A catapult pulls a small aircraft forward by two lugs on its sides, and behind each lug something must spread the pull from a 1 mm plastic skin into the frame. The lug's M5 stud passes square through the curved skin, midway between two plywood bulkheads whose faces are 115 mm apart, and ends 11.8 mm inside the skin's outer face; it carries a 10 mm washer 1 mm thick and a thin nut 8 mm across flats and 2.5 mm high. Each lug is pulled forward with 470 N, 6 mm outside the skin, and wires that run close by inside must not chafe on stud or nut. The yearly need is 200.

The pull runs along the body, so the part becomes a strut that fills the gap from bulkhead to bulkhead: 114.8 mm long, leaving 0.1 mm for glue at each end. Sintering can miss that length by about 0.3 mm, so a pad that comes out long is sanded at its ends to fit. Its outer face copies the skin's curve and is bonded to it. With that curve and 200 a year, I sinter it from PA12 and pay for no mould.

The section is a channel 20 mm wide. Its floor lies 7.5 mm below the skin's outer face, so the lug clamps about 6.3 mm of solid nylon. Two legs, each 4 mm wide, run on to 12 mm depth. Washer, nut and stud end all lie below their edges, but the stud end by only 0.2 mm. A slack wire across the legs can touch it, and a wire that runs along the body can drop into the 12 mm channel and lie on the nut. So the legs alone don't keep the wires off, and I cover the channel there: once the nut is tight, a strip of polycarbonate 20 x 30 mm and 0.5 mm thick is stuck across both legs, centred on the stud, with double-sided tape 0.2 mm thick along each leg. It reaches 15 mm each way from the stud's axis, and washer and nut only 5 mm, so a wire along the channel has to pass over it. The tape holds the strip 0.4 mm clear of the stud end, so it lies flat even if the legs come out 0.3 mm short. It peels off when a lug is changed.

The end area is about 160 mm². If one end took the whole pull, the pressure would be 470/160 = 3 MPa. The hole is 5.3 mm, an easy fit on M5.

CAD program (CadQuery, mm):

```python
"""Launch pad. A channel between two bulkheads that takes the catapult lug's load; a strip 20 x 30 x 0.5, taped across its legs once the nut is tight, keeps the wires off the lug's stud and nut"""

import math
import cadquery as cq

GLUE = 0.15
BOND = 0.1
PLY = 3  # ribs, webs, bulkheads and trays
DRAFT = 0.03
WALL, MID = 1.0, 4  # MID: height of the widest line
HULL = (61, -62, 3)  # half width, bottom, fullness; constant between the pad's bulkheads
LAUNCH_ANGLE, RAIL = -32, (20, 12, 12, 7.5)  # catapult lugs; width and depth of their pads, width of the channel and depth of its floor, both depths from the skin's outer face
FRAME_X = (468.5, 586.5)  # bulkheads
LAUNCH_X = sum(FRAME_X) / 2


def oval(half, high, n, angle, lean=0):
    """A point across and up on a superellipse whose sides lean in."""
    c, s = math.cos(math.radians(angle)), math.sin(math.radians(angle))
    r = (abs(c) ** n + abs(s) ** n) ** (-1 / n)
    return (half - lean * abs(high * r * s)) * r * c, high * r * abs(s)


def hull_point(angle, depth=0):
    """On the lower half of the body, or depth under its skin. The angle runs from the right side, negative under the bottom."""
    half, bottom, fullness = HULL
    y, z = oval(half - depth, bottom - MID + depth, fullness, angle, DRAFT)
    return cq.Vector(0, y, MID + z)


def on_hull(angle):
    aft = cq.Vector(1, 0, 0)
    along = hull_point(angle + 0.5) - hull_point(angle - 0.5)
    return cq.Plane(origin=hull_point(angle), xDir=aft, normal=along.cross(aft))


width, depth, channel, floor = RAIL
half = LAUNCH_X - FRAME_X[0] - PLY / 2 - BOND

# the inside of the skin, in the pad's own frame
frame = on_hull(LAUNCH_ANGLE)
arch = [frame.toLocalCoords(hull_point(-9 * k, WALL + GLUE)) for k in range(21)]
hull = (
    cq.Workplane("YZ")
    .spline([(p.y, p.z) for p in arch], parameters=list(range(21)))
    .close()
    .extrude(half + 1, both=True)
)

groove = (
    cq.Workplane("XY", origin=(0, 0, -depth))
    .rect(2 * half, channel)
    .extrude(depth - floor)
)
peg = cq.Workplane("XY", origin=(0, 0, -depth)).circle(5.3 / 2).extrude(depth)

result = (
    cq.Workplane("XY", origin=(0, 0, -depth))
    .rect(2 * half, width)
    .extrude(depth + 1)
    .intersect(hull)
    .cut(groove)
    .cut(peg)
)
```
